This shoe is the striking point of a robot's swing brake. It is clamped on a curved steel track, stands fast in normal use, and slides when a runaway arm hits it. Datum: the swing axis, at the track's surface; angles from the track's middle.

- Nut under the track: two M6 threads at radius 85 mm, ±4.5°, each screw pulling 16 kN. A keyway 4.1 mm wide crosses its 9.7 mm tongue radially, with its floor 2.8 mm below the track. The shoe must take the nut along.
- Slip force: up to 10 kN, half of it at the nut.
- Dog: a radial bar 18 mm wide. It arrives from either side and touches with its centre line at 18°. A rubber pad, 20 x 10 x 3 mm, lies between, centred at radius 82.
- Room: rims stand at radius 95; the hub turns 11 mm above the track.
- 200 a year, in oil mist.

The dog should land flat, so each flank runs parallel to its centre line at 18° and 12 mm from it: half the dog plus the pad. That makes a wedge about 35 mm wide outside and 21 mm inside. It spans radii 72 to 94, which keeps it 1 mm inside the rims as it slides, and it is 10 mm high, 1 mm under the hub.

Both M6 heads are sunk 6.5 mm, with 3.5 mm of steel left below them. There 16 kN presses on a 44 mm² ring, or 361 MPa. With the blow on top I estimate about 500 MPa in the shoe, too much for untreated carbon steel, so I choose 42CrMo4, milled and then toughened to about 32 HRC.

A key of 8 x 4 mm, 2.5 mm deep, stands under the sole in the nut's keyway. It carries the nut's half of the friction: 5 kN over 32 mm² is 156 MPa in shear. Without it, the screws would be bent sideways.

The model, in CadQuery:

```python
"""Friction shoe. Carries both pads. It stands fast against the drive, and slides under a blow."""

import math
import cadquery as cq

CLEAR = {3: 3.4, 4: 4.5, 5: 5.5, 6: 6.6, 8: 9, 10: 11}
SINK = {3: 6, 4: 8, 5: 9, 6: 11, 8: 14}

SWING_RANGE = (-160, 160)
DOG_W = 18
DOG_H = 10
SWING_OVERRUN = 2
PAD_R = 82
PAD_L = 20
PAD_T = 3
STOP_ANGLE = 180 - SWING_RANGE[1] - SWING_OVERRUN
TRACK_R = 85
SHOE_KEY = (8, 4, 2.5)
SHOE_RADII, SHOE_SINK = (72, 94), 6.5
SHOE_SCREWS = [(TRACK_R * math.cos(math.radians(a)), TRACK_R * math.sin(math.radians(a))) for a in (-4.5, 4.5)]


def beside_dog(side, radius, gap):
    """The point that lies gap beyond the dog's flank, as the dog meets its pad."""
    a = math.radians(side * STOP_ANGLE)
    y = -side * (DOG_W / 2 + gap)
    return (radius * math.cos(a) - y * math.sin(a), radius * math.sin(a) + y * math.cos(a))


flanks = [beside_dog(s, PAD_R + end * PAD_L, PAD_T) for s, end in ((-1, -1), (-1, 1), (1, 1), (1, -1))]
length, width, depth = SHOE_KEY

ring = cq.Workplane("XY").circle(SHOE_RADII[1]).circle(SHOE_RADII[0]).extrude(DOG_H)
# takes the nut along
key = cq.Workplane("XY", origin=(TRACK_R, 0, -depth)).box(length, width, depth, centered=(True, True, False))

result = (
    cq.Workplane("XY")
    .polyline(flanks)
    .close()
    .extrude(DOG_H)
    .intersect(ring)
    .union(key)
    .faces(">Z")
    .workplane(origin=(0, 0, DOG_H))
    .pushPoints(SHOE_SCREWS)
    .cboreHole(CLEAR[6], SINK[6], SHOE_SINK, DOG_H)
)
```
